Across the end of a vehicle 1,320 mm wide runs a viewing slot, 52 mm high, for a laser scanner. Behind it a wall must hide the machinery without shading anything beyond the vehicle's end. Measured from the centre line and inwards from the end face, the scanner's axis stands 588 mm to the left and 65 mm in; its housing has a radius of 56 mm. The wall stands on a sheet-metal floor that lies 1 mm below the slot. Castor mounts begin 135 mm in. It bears no load beyond knocks and vibration, and 100 a year are called for.

The scanner looks along the slot, so the wall may come forward only as far as its flattest useful ray. I give it a flat V whose tip lies 35 mm in, on the centre line. The ray that grazes the tip has moved outwards by 30 mm in 588, and at the far corner it lies 1 mm behind the end face. So nothing outside the end is shaded.

From the tip the wall falls back to 103 mm at 330 mm on either side, clear of the castor mounts, and runs on straight. On the left it stops 100 mm short of the scanner's axis.

It is one strip of 2 mm DC01, laser-cut and bent three times, and welded to the floor. At 58 mm high it laps 5 mm behind the slot's upper edge, so no gap shows.

CAD program (CadQuery, mm):

```python
"""End slot wall. The origin lies on the ground under the middle of the vehicle: the end face is at y = -875, and the scanner's side, the left, is -x."""

import math
import cadquery as cq

SLOT_Z = (148, 200)  # the gap that the scanners look through
LINER_T = 2
LINER_TOP = 205
END_TIP_Y = 840
END_KNEE, SIDE_KNEE = (330, 772), (576, 440)  # the V ends at the first; of the second only the x is used, and the wall's right end lies 4 mm beyond it
SCANNER = (-588, -810)

FLOOR_Z = SLOT_Z[0] - 1  # top of the slot's floor
END_WALL = [(SCANNER[0] + 100, -END_KNEE[1]), (-END_KNEE[0], -END_KNEE[1]), (0, -END_TIP_Y), (END_KNEE[0], -END_KNEE[1]), (SIDE_KNEE[0] + 4, -END_KNEE[1])]

# the sheet's other face, LINER_T further in
slope = math.atan2(END_TIP_Y - END_KNEE[1], END_KNEE[0])
knee_x = END_KNEE[0] - LINER_T * math.tan(slope / 2)
back_y = -END_KNEE[1] + LINER_T
BACK = [(END_WALL[0][0], back_y), (-knee_x, back_y), (0, -END_TIP_Y + LINER_T / math.cos(slope)), (knee_x, back_y), (END_WALL[-1][0], back_y)]

wall = (
    cq.Workplane("XY", origin=(0, 0, FLOOR_Z))
    .polyline(END_WALL + BACK[::-1])
    .close()
    .extrude(LINER_TOP - FLOOR_Z)
)

# bends: inner radius 2 * LINER_T, outer radius one thickness more
inside = [END_WALL[1], BACK[2], END_WALL[3]]
outside = [BACK[1], END_WALL[2], BACK[3]]
for radius, corners in ((2 * LINER_T, inside), (3 * LINER_T, outside)):
    for x, y in corners:
        middle = (x, y, (FLOOR_Z + LINER_TOP) / 2)
        wall = wall.edges("|Z").edges(cq.selectors.NearestToPointSelector(middle)).fillet(radius)

result = wall
```
